Crumbs fall into our gripper through the slot in which a jaw slides. Close as much of the slot behind the jaw as you can, without loading the drive.

Take x along the slot and y across it. The slot runs from x −12 to 62 mm. The jaw's flat back slides at y 11 mm, over 55 mm of travel at up to 210 mm/s, and the case's side plate stands at y 21 mm. In height there are 5 mm between the guide carriage, which moves below, and the top of the case. The piece should stay on the side plate when that is taken off for cleaning. The slot's ends must remain free to stop the jaw. Two per gripper, 12,000 a year.

A soft strip on the side plate fills the space behind the jaw. I choose felt: it catches crumbs, and does no harm if the jaw brushes it.

The strip is 73 mm long in a 74 mm slot. It is 9.5 mm wide in a 10 mm space, so it normally stands 0.5 mm off the jaw and adds no drag. The open band in front of it, where the jaw's neck travels, stays open; the strip shields only what lies behind.

It is 4 mm thick. Set flush with the top of the case, it clears the carriage by 1 mm, and its long edge gives 71 x 4 mm between the corners for adhesive on the plate. A plain rectangle with 1 mm corners is cut from sheet with a steel-rule die.

The model, in CadQuery:

```python
"""Wiper. Fills the slot behind a jaw. The origin is the middle of its underside, at x 25, y 16.25 in the gripper."""

import cadquery as cq

CASE_DEEP = 21
WIPER = 4
CARRIAGE = (50, 20, 10)
SLIDE_Y = CASE_DEEP - CARRIAGE[2]
SLIDE_NECK = (4, 23)
JAW_OPEN = 16
JAW_STROKE = 55
NOTCH_X = SLIDE_NECK[0] - JAW_OPEN, SLIDE_NECK[1] + JAW_STROKE - JAW_OPEN
WIPER_SIZE = NOTCH_X[1] - NOTCH_X[0] - 1, CASE_DEEP - SLIDE_Y - 0.5


def make_slab(length, width, height, corner):
    return (
        cq.Workplane("XY")
        .box(length, width, height, centered=(True, True, False))
        .edges("|Z")
        .fillet(corner)
    )


result = make_slab(*WIPER_SIZE, WIPER, 1)
```
